The turning top of a stone-carving table carries up to 20 kN and takes customers' clamps for 18 mm T-slots to DIN 650. A 600 mm square block sits in the middle, and its clamps reach 431 mm from the centre. Below lies a 580 mm hub with twelve M16 threads at (±60, ±180), (±180, ±60) and (±180, ±180) mm. Oil for the drive is filled through the centre, closed by an M18 × 1.5 taper plug 10 mm long. The rim holds a hardened bush, 8 mm across and 8 mm long, at 45° to the slots and 10 mm above the underside; at the table's zero it stands over a fixed bush below, and a two-pin gauge enters both. A fixed round skirt, 824 mm inside and 830 outside, reaches 3 mm above the plate's underside, and slurry must not creep past it. One per table, 100 a year.

Slots, flat faces and weight on a round plate call for milling from thick steel. The plate is flame-cut from S235, faced on both sides, slotted and zinc-plated.

A diameter of 970 mm leaves 54 mm beyond the clamps. Seven slots run each way at 120 mm pitch, so the hub's screws fall in the solid squares between them, with their heads sunk 20 mm.

The slots are 30 mm deep. A total of 50 mm leaves a 20 mm floor, enough thread for the plug in the middle crossing. If one corner of the stone puts 5 kN on the plate 134 mm outside the hub, a 400 mm wide strip of that floor sees about 25 MPa.

Underneath, a groove from 800 to 860 mm across and 6 mm deep clears the skirt by 3 mm above and at least 12 mm beside it. Water creeping inward drips off at its edge. Where slots cross this groove, 14 mm of steel remains.

The part in build123d (millimetres):

```python
"""Table plate."""

from collections import namedtuple
from build123d import *

LEAD_IN = 0.8
PITCH = {3: 0.5, 4: 0.7, 5: 0.8, 6: 1, 8: 1.25, 10: 1.5, 12: 1.75, 16: 2, 18: 1.5, 20: 2.5, 24: 3}
CLEARANCE = {3: 3.4, 4: 4.5, 5: 5.5, 6: 6.6, 8: 9, 10: 11, 12: 13.5, 16: 17.5, 20: 22, 24: 26}
DRILL_POINTS = {"drill": 0.36, "drill-ream": 0.6}  # height over radius
PLATE_D, PLATE_T = 970, 50
SLOT_PITCH, SLOTS = 120, 7
SLOT_WIDTH, SLOT_UNDERCUT, SLOT_DEPTH, SLOT_HEIGHT = 18, 30, 30, 12  # DIN 650 T-slot 18
SKIRT_D = 830
GROOVE_WIDTH = 30
GROOVE_DEPTH = 6
GAUGE_D = 8
GAUGE_DEPTH = 10
WAYS = {"+X": (1, 0, 0), "-X": (-1, 0, 0), "+Y": (0, 1, 0), "-Y": (0, -1, 0), "+Z": (0, 0, 1), "-Z": (0, 0, -1)}
CUT = Mode.SUBTRACT
CENTRE = ((0, 0),)
Seat = namedtuple("Seat", "name at d depth over cored keep fit spots", defaults=(0, 0, 0, 0, False, CENTRE))
Flat = namedtuple("Flat", "name at length width radius depth over", defaults=(0, 0))
Holes = namedtuple("Holes", "name at spots d depth kind through fine", defaults=("drill", False, 0))  # kind: drill, tap, ream, drill-ream (to size in one pass) or spot (a flat counterbore); fine: the pitch, if not coarse


def facing(way, x=0, y=0, z=0):
    """The plane through a point that looks along an axis."""
    return Plane((x, y, z), x_dir=(0, 1, 0) if "X" in way else (1, 0, 0), z_dir=WAYS[way])


def corners(x, y):
    return [(x, y), (-x, y), (-x, -y), (x, -y)]


def radial(angle, r, z=0, at=Plane.XY):
    """The plane that looks outward at an angle about another plane's normal."""
    return Plane(at.location * Rot(0, 0, angle) * facing("+X", r, 0, z).location)


def oil_port(at, wall):
    return Holes("oil port", at, CENTRE, 18, wall, "tap", True)


def gauge_seat(at, wall=0):
    """Each joint has a hardened bush on both its links. At the mastering angle they stand side by side, and a two-pin gauge enters both."""
    return Holes("gauge bush", at.offset(1), CENTRE, GAUGE_D, wall or GAUGE_DEPTH, "drill-ream", bool(wall))


def outline(points):
    """A face through corners (u, v) or (u, v, radius); a list among them is a smooth curve."""
    runs = [p if isinstance(p, list) else [p[:2]] for p in points]
    edges = [Edge.make_spline([Vector(p) for p in run]) for run in runs if len(run) > 1]
    edges += [Edge.make_line(a[-1], b[0]) for a, b in zip(runs, runs[1:] + runs[:1])]
    face = Face(Wire.combine(edges)[0])
    for u, v, radius in (p for p in points if isinstance(p, tuple) and len(p) == 3):
        face = face.fillet_2d(radius, [face.vertices().sort_by_distance((u, v, 0))[0]])
    return face


def prism(face, z0, z1, at=Plane.XY, mode=Mode.ADD):
    return extrude(at.offset(z0) * face, z1 - z0, dir=at.z_dir, mode=mode)


def rods(d, z0, z1, at=Plane.XY, spots=CENTRE, mode=Mode.ADD):
    add([Solid.make_cylinder(d / 2, z1 - z0, Plane(at.location * Pos(u, v, z0))) for u, v in spots], mode=mode)


def oblong(length, width, radius=0, u=0, v=0):
    with BuildSketch() as sketch:
        with Locations((u, v)):
            if 2 * radius == width:
                SlotOverall(length, width)
            elif radius:
                RectangleRounded(length, width, radius)
            else:
                Rectangle(length, width)
    return sketch.face()


def cutter(feature):
    """The half section of a round feature."""
    r, depth = feature.d / 2, feature.depth
    if isinstance(feature, Seat):
        k, top = feature.keep / 2, feature.over
        wall = [(r, -LEAD_IN), (r + LEAD_IN, 0)] if feature.fit and not k else [(r, top)]
        spigot = [(k - LEAD_IN, 0), (k, -LEAD_IN)] if feature.fit and k else [(k, top)]
        return [(k, -depth), (r, -depth), *wall, *spigot]
    if feature.through or feature.kind == "spot":
        return [(0, 0), (0, -depth), (r, -depth), (r, 0)]
    if feature.kind in DRILL_POINTS:
        return [(0, 0), (0, -depth - DRILL_POINTS[feature.kind] * r), (r, -depth), (r, 0)]
    core, beyond = (r - PITCH[feature.d] / 2, 3 * PITCH[feature.d]) if feature.kind == "tap" else (r - 0.15, 2)
    return [(0, 0), (0, -depth - beyond - 0.36 * core), (core, -depth - beyond), (core, -depth), (r, -depth), (r, 0)]


def machine(features):
    """Cuts faces, seats and holes into the part that is being built."""
    for feature in features:
        if isinstance(feature, Flat):
            prism(oblong(feature.length, feature.width, feature.radius), -feature.depth, feature.over, feature.at, CUT)
        else:
            tool = Solid.revolve(Plane.XZ * outline(cutter(feature)), 360, Axis.Z)
            add([feature.at.location * Pos(u, v) * tool for u, v in feature.spots], mode=CUT, clean=False)


A7_GAUGE_ANGLE = 45
PLATE_SCREWS = corners(SLOT_PITCH / 2, 1.5 * SLOT_PITCH) + corners(1.5 * SLOT_PITCH, SLOT_PITCH / 2) + corners(1.5 * SLOT_PITCH, 1.5 * SLOT_PITCH)
PLATE_FACE = Plane.XY.offset(PLATE_T)
SLOT_PLACES = [(k - SLOTS // 2) * SLOT_PITCH for k in range(SLOTS)]
A7_FILLER = PLATE_FACE.offset(-SLOT_DEPTH)  # in the middle crossing of the slots, over the reducer's bore
PLATE_CUTS = [
    Seat("drip groove", facing("-Z"), SKIRT_D + GROOVE_WIDTH, GROOVE_DEPTH, keep=SKIRT_D - GROOVE_WIDTH),
    Holes("screw heads", PLATE_FACE, PLATE_SCREWS, 26, 20, "spot"),
    Holes("screws", PLATE_FACE, PLATE_SCREWS, CLEARANCE[16], PLATE_T, "drill", True),
    oil_port(A7_FILLER, PLATE_T - SLOT_DEPTH),
    gauge_seat(radial(A7_GAUGE_ANGLE, PLATE_D / 2, (PLATE_T - SLOT_DEPTH) / 2)),
]

neck, wide, floor = SLOT_WIDTH / 2, SLOT_UNDERCUT / 2, PLATE_T - SLOT_DEPTH
half = [(neck, PLATE_T), (neck, floor + SLOT_HEIGHT), (wide, floor + SLOT_HEIGHT), (wide, floor)]
slot = outline(half + [(-u, v) for u, v in half[::-1]])
with BuildPart() as table:
    rods(PLATE_D, 0, PLATE_T)
    for side in (Plane.XZ, Plane.YZ):
        extrude([side * Pos(place, 0) * slot for place in SLOT_PLACES], PLATE_D, both=True, mode=CUT)
    machine(PLATE_CUTS)

result = table.part
```
